The sunny face of a flexible solar panel needs a skin.

Datum: the middle of the cell field's top end, on the cells' middle surface; y runs towards the panel's top edge.

- Underside 0.7 mm above the datum surface, bonded to a soft clear encapsulant at 150 C.
- Flat outline shared with the other plies: 1,050 x 670 mm, corners R10.
- Draw it flexed: datum surface at 440 mm radius over 976.5 mm, straight ends of 55 mm (top) and 18.5 mm (bottom).
- Two copper tails, 5 mm wide in x and 0.3 mm thick, rise through it at x = ±24, y = 26. Openings of 10 x 5 mm in a glued-on box lie over them.
- To keep the cells on the neutral plane, match the back skin's stretch stiffness, about 1.4 kN per mm of width.
- Clear; sun, salt water, -30 to 80 C; 20,000 a year. Low cost comes before long life.

Stiffness and cost point to the same film. PET has a modulus of about 4 GPa, so 0.35 mm gives the 1.4 kN/mm asked for. A fluoropolymer at about 1 GPa would have to be four times as thick, and costs more per kilogram. The PET must be a UV-stabilised, hydrolysis-resistant grade.

At 440 mm radius its outer face lies 1.05 mm from the neutral plane, a strain of 0.24%, which PET takes elastically.

Each tail gets a slot of 8 x 3 mm. That leaves 1.5 mm at either end of the 5 mm wire and over 1 mm on each face, enough to thread it by hand, while the slot still lies 1 mm inside the box's opening all round. Its round ends give a tear no corner to start from.

A steel-rule die cuts outline and slots in one stroke.

The part in build123d (millimetres):

```python
"""Front film, drawn flexed. The origin is the middle of the cell field, on the cells' middle surface; the brief's datum is TOP."""

from math import degrees, radians
from build123d import *

WAFER = 156.75
GAP = 2
ROWS = 18
CUTS = 3
STRIP = WAFER / CUTS
PITCH = STRIP + GAP
FIELD = ROWS * PITCH
LENGTH, WIDTH, CORNER_R, TOP_MARGIN = 1050, 670, 10, 55
BOTTOM_MARGIN = LENGTH - FIELD - TOP_MARGIN
BOW_R = 440
BOW = degrees(FIELD / BOW_R)
EVA_T = 0.7
FILM_T = 0.35
SLOT_L, SLOT_W = 8, 3  # for the tails, under the box
BOX_Y = 26
TAIL_X = 24


def on_bow(along, x=0):
    """The place on the cells' middle surface, so far along the bow; z points to the sun."""
    return Pos(x, 0, -BOW_R) * Rot(-degrees(along / BOW_R), 0, 0) * Pos(0, 0, BOW_R)


TOP, BOTTOM = on_bow(FIELD / 2), on_bow(-FIELD / 2) * Rot(0, 0, 180)
level = EVA_T
thick = FILM_T
slotted = True

slip = radians(BOW) * (level + thick / 2)  # flat, all edges are flush; flexed, the sheets are drawn slipping, not stretching
with BuildPart() as sheet:
    with BuildSketch(Plane(TOP * Plane.XZ.location)):
        with Locations((0, level + thick / 2)):
            Rectangle(WIDTH, thick)
    revolve(axis=Axis((0, 0, -BOW_R), (1, 0, 0)), revolution_arc=BOW)
    for end, margin in ((TOP, TOP_MARGIN), (BOTTOM, BOTTOM_MARGIN - slip)):
        with BuildSketch(Plane(end).offset(level)) as outline:
            Rectangle(WIDTH, margin, align=(Align.CENTER, Align.MIN))
            fillet(outline.vertices().group_by(Axis.Y)[-1], CORNER_R)
            if slotted and end is TOP:
                with Locations((-TAIL_X, BOX_Y), (TAIL_X, BOX_Y)):
                    SlotOverall(SLOT_L, SLOT_W, mode=Mode.SUBTRACT)
        extrude(amount=thick)

result = sheet.part
```
